Design the body tube of a 60 mm servo motor. z = 0 is its front end, y is up, and the rear bracket's face is at z = 66.

Inside: a front spigot of 55.97, 2.7 long; a stator core of 56.08 by 39.9 long, whose rear end must stop at z = 48 and hold 4.8 N m while warm; a rear spigot of 52.97, 2.7 long.

Along the corners, M5 screws with 8.5 heads pass at x, y = ±24.75. Four M3 tie screws run through at (16, 26.5), (-26.5, 16), (-16, -26.5), (26.5, -16). Four M2.5 screws enter 4.5 deep from the rear at (±27, 10.5) and (±10.5, -27).

On top, centred at x = -6, z = 56.25, sits a power connector, 26.6 wide by 19.4 along z. Its four M2 screws, at ±10.5 and ±6.75, go in 3.3. Its pin base is 10.8 round, 1.75 further back, with two round-ended ears 1.6 thick and 6.2 wide. Their M2 screws, at ±8.3 and 0.5 behind the connector's centre, go in 3.4. A 13 mm nut in front dips 1.1 below the connector's seat.

The joints are watertight and the ends conduct earth. 50,000 a year.

The four corner channels run the full length, so the section is constant and an extrusion gives it without draft. 6063-T6 carries heat well. The piece is sawn, bored and painted black outside; the end faces stay bare for earthing.

The front bore is 56.00 mm, so the core is 0.08 mm tight and goes in with the frame hot. The average hoop stress is at most 0.08/56 × 69,000 = 99 MPa. The bore steps to 53 mm at z = 48, which stops the core and leaves 3.5 mm of wall behind it, against 2 mm in front.

The channels are 10 x 10 mm with a 4.5 mm root radius, which leaves 0.5 mm beside an M5 head.

The connector needs more thread than a flat wall offers. A pad 1.8 mm high is left on top when the rest is milled away. It is notched for the nut and sunk 1.7 mm for the pin base. The connector's own four M2 holes are blind, and an 11 mm port lets the leads out.

The part in CadQuery (millimetres):

```python
"""Frame."""

import math
import cadquery as cq

SIDE = 60
CHANNEL_AT, CHANNEL_R, EDGE_R = 20, 4.5, 1.5  # corner channels, room for the M5 mounting screws
FLANGE_T = 8.5
FRAME_L = 66
BRACKET_AT = FLANGE_T + FRAME_L
LEAD_IN = 0.3
PITCH = {2: 0.4, 2.5: 0.45, 3: 0.5, 5: 0.8, 10: 0.75}
CLEAR = {2: 2.4, 2.5: 2.9, 3: 3.4, 5: 5.5}
TIE_X = 26.5
TIE_Y = 16
TIE_SPOTS = [(TIE_Y, TIE_X), (-TIE_X, TIE_Y), (-TIE_Y, -TIE_X), (TIE_X, -TIE_Y)]
COVER_SCREW_X = 27
COVER_SCREW_Y = 10.5
COVER_SPOTS = [(-COVER_SCREW_X, COVER_SCREW_Y), (COVER_SCREW_X, COVER_SCREW_Y),
               (COVER_SCREW_Y, -COVER_SCREW_X), (-COVER_SCREW_Y, -COVER_SCREW_X)]
CORE_END = 56.5
STATOR_D = 56
REAR_BORE = 53
OUTLET_X, OUTLET_AT, OUTLET_W, OUTLET_L, OUTLET_CORNER = 6, 64.75, 26.6, 19.4, 1.5
OUTLET_SCREW_X = 10.5
OUTLET_SCREW_Y = 6.75
OUTLET_SPOTS = [(i * OUTLET_SCREW_X, j * OUTLET_SCREW_Y) for i in (-1, 1) for j in (-1, 1)]
OUTLET_THREAD, OUTLET_DRILLED = 4, 4.6  # blind with a flat floor, since they lie outside the seal
PAD_H, PAD_NOTCH_AT, PAD_NOTCH_R = 1.8, -6.75, 3  # the connector's seat is a pad on the frame
NOTCH_W = 12.6
PORT_D, PORT_Y = 11, 1.75
BASE_SUNK = 1.7
BASE_PLAY = 0.2
BASE_EAR_W = 6.2
BASE_SPOTS = [(x, 0.5) for x in (-8.3, 8.3)]
BASE_THREAD = 4.6
BASE_DRILLED = 5.4


def tan(degrees):
    return math.tan(math.radians(degrees))


def turned(*points):
    """A round piece, from the (radius, z) corners of its half section."""
    return cq.Workplane("XZ").polyline(points).close().revolve(360, (0, 0, 0), (0, 1, 0))


def body():
    """The square with its four corner channels."""
    return (
        cq.Workplane("XY")
        .rect(SIDE, 2 * CHANNEL_AT)
        .extrude(FRAME_L)
        .union(cq.Workplane("XY").rect(2 * CHANNEL_AT, SIDE).extrude(FRAME_L))
        .edges("|Z")
        .filter(lambda e: max(abs(e.Center().x), abs(e.Center().y)) < CHANNEL_AT + 1)
        .fillet(CHANNEL_R)
        .edges("|Z")
        .filter(lambda e: max(abs(e.Center().x), abs(e.Center().y)) > SIDE / 2 - 0.1)
        .fillet(EDGE_R)
    )


def tapped(workplane, spots, d, thread, drilled, point=140):
    """Blind tapped holes that run down from the workplane."""
    core = (d - PITCH[d]) / 2
    hole = turned((0, 0), (d / 2, 0), (d / 2, -thread), (core, -thread), (core, -drilled),
                  (0, -drilled - core * tan(90 - point / 2))).val()
    return workplane.pushPoints(spots).eachpoint(lambda loc: hole.moved(loc), True)


CORE_SHOULDER = CORE_END - FLANGE_T
FRAME_BORE = [(STATOR_D / 2 + LEAD_IN, 0), (STATOR_D / 2, LEAD_IN), (STATOR_D / 2, CORE_SHOULDER), (REAR_BORE / 2, CORE_SHOULDER),
              (REAR_BORE / 2, FRAME_L - LEAD_IN), (REAR_BORE / 2 + LEAD_IN, FRAME_L)]
FRAME_TOP = cq.Plane(origin=(-OUTLET_X, SIDE / 2 + PAD_H, OUTLET_AT - FLANGE_T), xDir=(-1, 0, 0), normal=(0, 1, 0))
COVER_THREAD, COVER_DRILLED = 5.5, 6.5
PORT_DEPTH = 10
PAD_LEFT, PAD_RIGHT, PAD_FRONT, PAD_REAR = -OUTLET_W / 2, CHANNEL_AT - OUTLET_X, -OUTLET_L / 2, BRACKET_AT - OUTLET_AT


def pad():
    """Flush with the channel's wall and the frame's end, notched for the gland nut."""
    notch = (
        cq.Workplane(FRAME_TOP)
        .center(0, PAD_NOTCH_AT - OUTLET_L / 2)
        .rect(NOTCH_W, OUTLET_L)
        .extrude(-(PAD_H + EDGE_R))
        .edges("|Y")
        .fillet(PAD_NOTCH_R)
    )
    return (
        cq.Workplane(FRAME_TOP)
        .center((PAD_LEFT + PAD_RIGHT) / 2, (PAD_FRONT + PAD_REAR) / 2)
        .rect(PAD_RIGHT - PAD_LEFT, PAD_REAR - PAD_FRONT)
        .extrude(-(PAD_H + EDGE_R))
        .edges("|Y")
        .edges("<Z")
        .fillet(OUTLET_CORNER)
        .cut(notch)
    )


tie_holes = cq.Workplane("XY").pushPoints(TIE_SPOTS).circle(CLEAR[3] / 2).extrude(FRAME_L)

# the outlet's base, a round with two ears, sunk around the port
ears = (
    cq.Workplane(FRAME_TOP)
    .center(0, BASE_SPOTS[1][1])
    .slot2D(2 * BASE_SPOTS[1][0] + BASE_EAR_W + BASE_PLAY, BASE_EAR_W + BASE_PLAY)
    .extrude(-BASE_SUNK)
)
port = cq.Workplane(FRAME_TOP).center(0, PORT_Y).circle(PORT_D / 2).extrude(-PORT_DEPTH)

frame = (
    body()
    .union(pad())
    .cut(tie_holes)
    .cut(turned((0, 0), *FRAME_BORE, (0, FRAME_L)))
    .cut(tapped(cq.Workplane("XY").workplane(offset=FRAME_L), COVER_SPOTS, 2.5, COVER_THREAD, COVER_DRILLED))
    .cut(ears)
    .cut(port)
    .cut(tapped(cq.Workplane(FRAME_TOP), OUTLET_SPOTS, 2, OUTLET_THREAD, OUTLET_DRILLED, 180))
    .cut(tapped(cq.Workplane(FRAME_TOP).workplane(offset=-BASE_SUNK), BASE_SPOTS, 2, BASE_THREAD, BASE_DRILLED, 180))
)

result = frame
```
